A breaker's closing spring pulls on a crank at one end. Its other end needs an anchor that can rock 6° each way as the crank goes round.

Distances are from the mechanism's middle plane, positive to the rear. Two plates carry bushes on one axis: the front one has a Ø12 bore from -41 to -48, the rear one a Ø16 bore from 36 to 48. The spring's line crosses that axis at right angles, at 77. An M8 draw bolt runs along this line, hooks the spring, and is tightened by a nut on the far side of the anchor, with 16 mm washers. The pull varies from 710 to 1,740 N, 10,000 times.

Nothing may reach beyond 89 to the rear, or the unit won't go into its box. The anchor must not wander along its axis. We make 1,500 a year.

The spring pulls 35 mm outside the middle of the rear bush, so this is a short cantilever: 1,740 N x 35 mm = 61 N m. On Ø16 that gives about 150 MPa, repeated at each operation. Tempered 42CrMo4 bar bears it with a good margin, and its ground surface suits the dry bushes.

The body runs at Ø16 from the spring to the front plate. There it steps down to Ø12, and the shoulder stops it one way. A clip in a groove beyond the bush stops it the other way.

At the rear, two flats 10 mm apart and 20 long give the draw bolt's washers a square seat. An 8.4 mm hole passes through them on the spring's line, so the pull doesn't twist the anchor. The end lies at 87, inside the limit.

The part in CadQuery (millimetres):

```python
"""Spring anchor. Rocks in a bush in each side plate. The draw bolt passes through its rear end, behind which a nut stretches the closing spring or lets it down. The axis is z, counted from the middle plane toward the front, so the brief's distances change their sign here."""

import cadquery as cq

PLAY = 0.05  # comes off a shaft that runs
FLOAT = 0.2  # between faces that turn on each other
SPINDLE_D = 12
BUSH_D = 14
ANCHOR_D, ANCHOR_FLATS, ANCHOR_FLATS_L = 16, 10, 20
DRAW_HOLE = 8.4
PLATE_IN = 42
CLOSING_Y = 77
PLATE_BUSH = (SPINDLE_D, BUSH_D, 7, 20)
ANCHOR_SHOULDER = PLATE_IN - 1 - FLOAT
ANCHOR_CLIP = ANCHOR_SHOULDER + PLATE_BUSH[2] + 2 * FLOAT

end, d = -CLOSING_Y - ANCHOR_FLATS_L / 2, SPINDLE_D - PLAY

part = (
    cq.Workplane("XY", origin=(0, 0, end))
    .circle((ANCHOR_D - PLAY) / 2)
    .extrude(ANCHOR_SHOULDER - end)
    .faces(">Z").workplane()
    .circle(d / 2)
    .extrude(ANCHOR_CLIP - ANCHOR_SHOULDER)
    .faces(">Z").workplane()
    .circle(9 / 2)
    .extrude(1.15)  # clip DIN 6799 9
    .faces(">Z").workplane()
    .circle(d / 2)
    .extrude(3.5 - 1.15)
    .faces("<Z or >Z").edges()
    .chamfer(0.5)
)

flats = (
    cq.Workplane("XY", origin=(0, 0, end))
    .pushPoints([(side * (ANCHOR_FLATS / 2 + 10), 0) for side in (-1, 1)])
    .rect(20, 40)
    .extrude(ANCHOR_FLATS_L)
)
cross_hole = (
    cq.Workplane("YZ", origin=(0, 0, -CLOSING_Y))
    .circle(DRAW_HOLE / 2)
    .extrude(40, both=True)
)

result = part.cut(flats).cut(cross_hole)
```
